A head runs along a beam on rails and a belt. We need a long cover in front of them, with the head's carriage reaching round it above and below.

Zero is the beam's middle in length and height, and the front face of its two end blocks in depth.
- The blocks are 20 mm wide; their outer faces are 694 mm apart. Each has two M4 threads, 337 mm from the middle, 36 mm above and below.
- The carriage leaves a slot that reaches from 2 mm behind zero to 10 mm in front. It is 104 mm high.
- Nothing can support the cover between the blocks.
- Someone may lean on its middle with 50 N while the head moves. It must not touch the carriage.
- It has to come off with the head in place.

The cover is in plain view. Build rate: 600 a year.

Stiffness over the 674 mm between its screws decides this part. A flat bar of aluminium 6063-T6, 8 × 100 mm, bends by about 1.1 mm under 50 N. The carriage stands 2 mm behind it, so they do not touch. A 4 mm bar would bend eight times as far and strike.

Eight millimetres also fill the slot sensibly: 2 mm stay free behind, 2 mm in front, and 2 mm above and below.

The bar has no folds or lips. Once its four screws are out, it slides sideways through the carriage, and the head stays where it is.

Flat bar comes in this section, so the work is a saw cut to 694 mm, flush with both blocks, and four 4.5 mm holes. White powder coating gives the visible face its finish.

The part in build123d (millimetres):

```python
"""X cover. A flat bar that slides out sideways behind the head; its origin is the middle of its front face, 8 mm in front of the end blocks' faces, and +y runs back toward the beam."""

from collections import namedtuple
from build123d import *

UP, DOWN, RIGHT, LEFT, BACK, FRONT = (Vector(v) for v in ((0, 0, 1), (0, 0, -1), (1, 0, 0), (-1, 0, 0), (0, 1, 0), (0, -1, 0)))
SIGNS = (-1, 1)
Thread = namedtuple("Thread", "pitch clear bore sink cone")
THREADS = {2.5: Thread(0.45, 2.9, 5, 3, 5.6), 3: Thread(0.5, 3.4, 6.5, 3.5, 6.72), 4: Thread(0.7, 4.5, 8, 4.5, 8.96), 5: Thread(0.8, 5.5, 10, 5.4, 11.2), 6: Thread(1, 6.6, 11, 6.5, 13.44), 8: Thread(1.25, 9, 14, 8.5, 17.92)}
FRAME_W = 694
BEAM_H = 100
END_T = 20
END_X = (FRAME_W - END_T) / 2
X_COVER_T, X_COVER_SCREW_Z = 8, 36


def facing(point, way):
    return Location(Plane(origin=point, z_dir=way))


def block(xs, ys, zs, mode=Mode.ADD):
    with Locations(tuple(sum(ends) / 2 for ends in (xs, ys, zs))):
        Box(*(abs(b - a) for a, b in (xs, ys, zs)), mode=mode)


def about(size, middle=0):
    return middle - size / 2, middle + size / 2


def drilled(points, way, d, depth):
    with Locations(*(facing(p, way) for p in points)):
        Cylinder(d / 2, depth, align=(Align.CENTER, Align.CENTER, Align.MAX), mode=Mode.SUBTRACT)


def cleared(points, way, m, depth):
    drilled(points, way, THREADS[m].clear, depth)


with BuildPart() as cover:
    block(about(FRAME_W), (0, X_COVER_T), about(BEAM_H))
    cleared([(a * END_X, 0, b * X_COVER_SCREW_Z) for a in SIGNS for b in SIGNS], FRONT, 4, X_COVER_T)

result = cover.part
```
